- Base plate of a geared parallel gripper. Everything in the gripper is located from it.
- Datum: the arm's lift axis and the gripper's centreline; x across, y forward.
- Wrist foot, below: two M3 at (±4.5, 52.5); its bend ends at y = 46.5.
- Servo on standoffs, below: four M3 at (±24.5, 62) and (±24.5, 72).
- Pinion at (-10.6, 67): an 8.9 mm hub passes through and must be centred. Idler at (10.6, 67), on an M3 screw.
- Four pivots at x = ±36.0 and ±52.0, y = 79.1: brass bushes 4.95 mm across and 3.4 mm long, clamped outside the plate, turn in it.
- Two 3 mm stop pins, pressed in, at (±26.0, 78.2).
- Gears and cranks sweep over the top face, the lowest 0.1 mm above it.
- Load: 20 N up or down by hand on one jaw, at x = 38.2 or -38.2, y = 161.
- 1,000 a year.

Gear centres are the main concern, so all the bores that set them are made in one jig after laser cutting: pivots reamed to 5 mm, the pinion's pilot to 9 mm, and the idler's screw hole drilled to 3.1 mm, close on its screw. The stop pins press into 2.98 mm.

The plate is 3 mm 6061. That is 0.4 mm less than the bushes' length, so clamping them leaves the joints free. At the wrist screws a 20 N push gives 20 × 108.5 = 2,170 N mm. About 33 mm of width is left there beside the countersinks, so the bending stress is near 43 MPa. The jaw is off the centreline, so the push also twists the plate with 20 × 38.2 = 764 N mm. That adds about 8 MPa of shear and makes about 45 MPa in all, well below yield.

Cranks pass just above the top, so the servo and wrist screws are countersunk. The outline widens from 26 mm at the wrist to 115 mm at the pivots, leaving 3 mm of metal outside the outer bores. After the jig work the plate is anodised, with a coat of 0.01 mm. This closes each bore by about 0.01 mm, so the bushes keep 0.04 mm of clearance and the stop pins press a little tighter. A hard coat of 0.05 mm would take up all the bushes' clearance.

The part in OpenSCAD (millimetres):

```openscad
// Carries the gripper servo, and locates the pinion, the idler, the four fixed
// pivots and the stop pins; its underside is z = 0.

$fn = 96;
eps = 0.01;

M3_HOLE = 3.2;
ARM_SHEET = 2.5;
PLATE = 3;
WRIST_Y = 41.5;
WRIST_R = 12;
PALM_BOLTS = [[-4.5, 52.5], [4.5, 52.5]];
MODULE = 1.25;
PINION_TEETH = 17;
CRANK_TEETH = 28;
PINION_X = MODULE * PINION_TEETH / 2;
PINION_Y = 67;
MESH_ANGLE = 25.5;
MESH = MODULE * (PINION_TEETH + CRANK_TEETH) / 2;
CRANK_X = PINION_X + MESH * cos(MESH_ANGLE);
CRANK_Y = PINION_Y + MESH * sin(MESH_ANGLE);
LINK_SPAN = 16;
STOP_R = 10;
STOP_ANGLE = 185;
STOP_SEAT = 2.98;  // press fit for the pin
BORE = 5;
BOSS_R = 5;
PIVOT_HOLE = 3.1;  // close on the screw, where it sets the distance between two gears
PINION_HOLE = 9;
EAR_SPAN = [49, 10];
EAR_HOLES = [for (sx = [-1, 1], sy = [-1, 1]) [sx * EAR_SPAN[0] / 2, PINION_Y + sy * EAR_SPAN[1] / 2]];
COUNTERSINK = 6.72;  // ISO 10642 M3

function polar(r, degrees) = [r * cos(degrees), r * sin(degrees)];

PALM_PIVOTS = [for (side = [1, -1], x = [CRANK_X, CRANK_X + LINK_SPAN]) [side * x, CRANK_Y]];
STOP = [CRANK_X, CRANK_Y] + polar(STOP_R, STOP_ANGLE);
STOP_PINS = [for (side = [1, -1]) [side * STOP[0], STOP[1]]];

// Rounds every corner, outer and inner.
module outline(points, radius) {
    offset(r = -radius) offset(delta = radius)
        offset(r = radius) offset(delta = -radius)
            polygon(points);
}

module palm_outline() {
    wide = CRANK_X + LINK_SPAN + BOSS_R + 0.5;
    front = CRANK_Y + BOSS_R + 0.5;
    half = [
        [WRIST_R + 1, WRIST_Y + 2 * ARM_SHEET + 0.5],
        [30, 56],
        [wide, CRANK_Y - BOSS_R],
        [wide, front],
        [26, front],
        [18, CRANK_Y - 1]
    ];
    outline(concat(half, [for (i = [len(half) - 1 : -1 : 0]) [-half[i][0], half[i][1]]]), 4);
}

module holes(places, d) {
    for (p = places)
        translate([p[0], p[1], -eps])
            cylinder(d = d, h = PLATE + 2 * eps);
}

module countersunk_hole() {
    rotate_extrude()
        polygon([
            [0, -eps],
            [M3_HOLE / 2, -eps],
            [M3_HOLE / 2, PLATE - (COUNTERSINK - M3_HOLE) / 2],
            [COUNTERSINK / 2 + eps, PLATE + eps],
            [0, PLATE + eps]
        ]);
}

module palm() {
    difference() {
        linear_extrude(PLATE) palm_outline();
        holes(PALM_PIVOTS, BORE);
        holes(STOP_PINS, STOP_SEAT);
        holes([[-PINION_X, PINION_Y]], PINION_HOLE);
        holes([[PINION_X, PINION_Y]], PIVOT_HOLE);
        for (p = concat(EAR_HOLES, PALM_BOLTS))
            translate(p) countersunk_hole();
    }
}

palm();
```
